Behind the tail of a ducted drone lies a receiver aerial, a thin dipole along x. It needs a holder that survives crashes. Datum: craft centre, z = 0 on the guard's flat top, tail toward +y. The holder is carried by a round standoff, 3.5 mm in diameter, that rises from the guard at (0, 59). The dipole's axis is at y 76.8, z −2.4, and its middle part is 2.8 mm thick for 17 mm each side of centre, save for a 4.4 mm body over the central 8 mm. From that body a stem with the lead, 3.2 mm thick and 12 mm long from the axis, rises toward the standoff at 28 degrees and must stay clear. Its wire arms are flexible and can be drawn through a hole, tips first; the tips have caps 2.6 mm thick. Two duct lips, 39.7 mm in radius about (±39.6, 39.6), stand on either side. The aerial weighs 1.4 g and must come out by hand for repairs. 1,500 a year.

The load is only 0.14 N at 10 g, but the holder sticks out at the tail and will be hit. Moulded TPU bends and recovers, and its stretch also does the fastening.

A ring with a 3.25 mm bore, 0.25 mm under the standoff, pushes on and grips. From it two arms, about 3 mm wide and 3.6 mm high, spread to x ±12. That holds the dipole near both ends of its thick part, and leaves the eyes room to drop between the duct lips.

Each arm ends in a closed eye that drops below the guard's top to the dipole's height. The eyes are 2.55 mm, so they too grip by 0.25 mm. A closed eye can't let go in a crash as an open clip would. The outer walls have 1 degree of draft.

The model, in CadQuery:

```python
"""Dipole holder."""

import math
import cadquery as cq

TAIL_POST = (0, 59)
HEAD_H = 2
GRIP = 0.25  # a TPU holder is this much tighter than what it grips
LOWER_T = 1.5
GUARD_H = 8
POST_D = 3.5
LOWER_Z = HEAD_H
LOWER_TOP = LOWER_Z + LOWER_T
GUARD_TOP = LOWER_TOP + GUARD_H
DRAFT, LEAST_DRAFT = 1, 0.7
DIPOLE_Y = 76.8
DIPOLE_Z = 9.1
DIPOLE_MID_D = 2.8
FORK_X, FORK_Y, FORK_W, FORK_T = 12, 75, 3.4, 3.6
EYE_D = DIPOLE_MID_D - GRIP


def hull(a, ra, b, rb):
    """Two circles and the tangents between them."""
    along, lean = math.atan2(b[1] - a[1], b[0] - a[0]), math.acos((ra - rb) / math.dist(a, b))
    on = lambda c, r, t: (c[0] + r * math.cos(along + t), c[1] + r * math.sin(along + t))
    return (
        cq.Workplane("XY")
        .moveTo(*on(a, ra, lean))
        .threePointArc(on(a, ra, math.pi), on(a, ra, -lean))
        .lineTo(*on(b, rb, -lean))
        .threePointArc(on(b, rb, 0), on(b, rb, lean))
        .close()
    )


y, z = DIPOLE_Y, DIPOLE_Z - GUARD_TOP
clip = (
    cq.Workplane("YZ")
    .polyline([(FORK_Y - 2.8, FORK_T), (FORK_Y - 3, 0), (y - 2.6, z), (y - 2.2, z - 2.4), (y + 2.2, z - 2.4), (y + 2.7, 0), (FORK_Y + 0.4, FORK_T)])
    .close()
    .moveTo(y, z)  # a closed eye, which stretches over the dipole's tip
    .circle(EYE_D / 2)
    .extrude(FORK_W, both=True)
    .intersect(cq.Workplane("XY").center(0, y).rect(FORK_W, 20).extrude(10, both=True, taper=DRAFT))
)

holder = cq.Workplane("XY").center(*TAIL_POST).circle(POST_D / 2 + 1.4).extrude(FORK_T, taper=DRAFT)
for side in (1, -1):
    arm = hull((side * 1.2, TAIL_POST[1] + 1.2), FORK_W / 2 - 0.2, (side * FORK_X, FORK_Y - 1.7), FORK_W / 2 - 0.1)
    holder = holder.union(arm.extrude(FORK_T, taper=DRAFT))
for x in (FORK_X, -FORK_X):
    holder = holder.union(clip.translate((x, 0, 0)))
holder = holder.cut(
    cq.Workplane("XY").center(*TAIL_POST).circle((POST_D - GRIP) / 2).extrude(FORK_T, taper=-LEAST_DRAFT)
)

result = holder
```
